A small air pump lies on its side in a plastic case. This part holds it down from above.
- Datum: the motor's axis, at the height of two boss tops.
- The bosses stand 19 mm to either side of the axis and take 2.9 mm thread-forming screws.
- The motor is 24.4 mm in diameter, wrapped in a soft foam sleeve 2 mm thick and 24 mm long.
- Below, two ribs cradle the sleeve at a radius of 13.55 mm.
- Wires cross above, about 18 mm over the axis and 10 mm over one boss.
- The pump weighs 62 g and vibrates. It must neither turn nor creep, and little of its hum should reach the case.
- The case may be carried in any position.
- Repair staff remove this part with a screwdriver.
- 20,000 sets a year, one in each.

The foam does the holding and the damping, so the saddle only has to squeeze it evenly. I give the arch the same 13.55 mm radius as the cradle below. The 2 mm foam is then pressed to 1.35 mm all along the arch, and no hard part touches the motor.

The arch is 2.4 mm thick. Its top stands 16 mm above the axis, clear of the wires. It is 14 mm wide at its foot, well inside the 24 mm sleeve, so the foam's edges cannot slip out from under it. Flat ears of the same thickness rest on the bosses, with 3.3 mm holes 38 mm apart for the screws. The ears make it 46 mm long, with corners rounded to 3 mm.

ABS is stiff enough for a 62 g pump and moulds cheaply. The part is open below and draws straight off a core under the arch. Its outer sides lean in by 3° for release.

The part in CadQuery (millimetres):

```python
"""Pump saddle."""

import cadquery as cq

DRAFT = 1
WALL = 2.4
CASE_SCREW = (2.9, 9.5)
MOTOR_D = 24.4
SLEEVE_T = 2
SLEEVE_SQUEEZE = 0.65
CRADLE_R = MOTOR_D / 2 + SLEEVE_T - SLEEVE_SQUEEZE
SADDLE_W = 14
SADDLE_SCREWS = 38


def saddle_envelope():
    outline = cq.Sketch().rect(SADDLE_W, SADDLE_SCREWS + 8).vertices().fillet(3)
    return (
        cq.Workplane("XY")
        .placeSketch(outline)
        .extrude(CRADLE_R + 2 * WALL, taper=3 * DRAFT)
    )


bore = cq.Workplane("YZ").circle(CRADLE_R).extrude(SADDLE_W, both=True)

saddle = (
    cq.Workplane("YZ")
    .circle(CRADLE_R + WALL)
    .extrude(SADDLE_W, both=True)
    .rect(2 * SADDLE_SCREWS, 2 * WALL)
    .extrude(SADDLE_W, both=True)
    .cut(bore)
    .intersect(saddle_envelope())
    .copyWorkplane(cq.Workplane("XY", origin=(0, 0, WALL)))
    .pushPoints([(0, -SADDLE_SCREWS / 2), (0, SADDLE_SCREWS / 2)])
    .hole(CASE_SCREW[0] + 0.4)
)

result = saddle
```
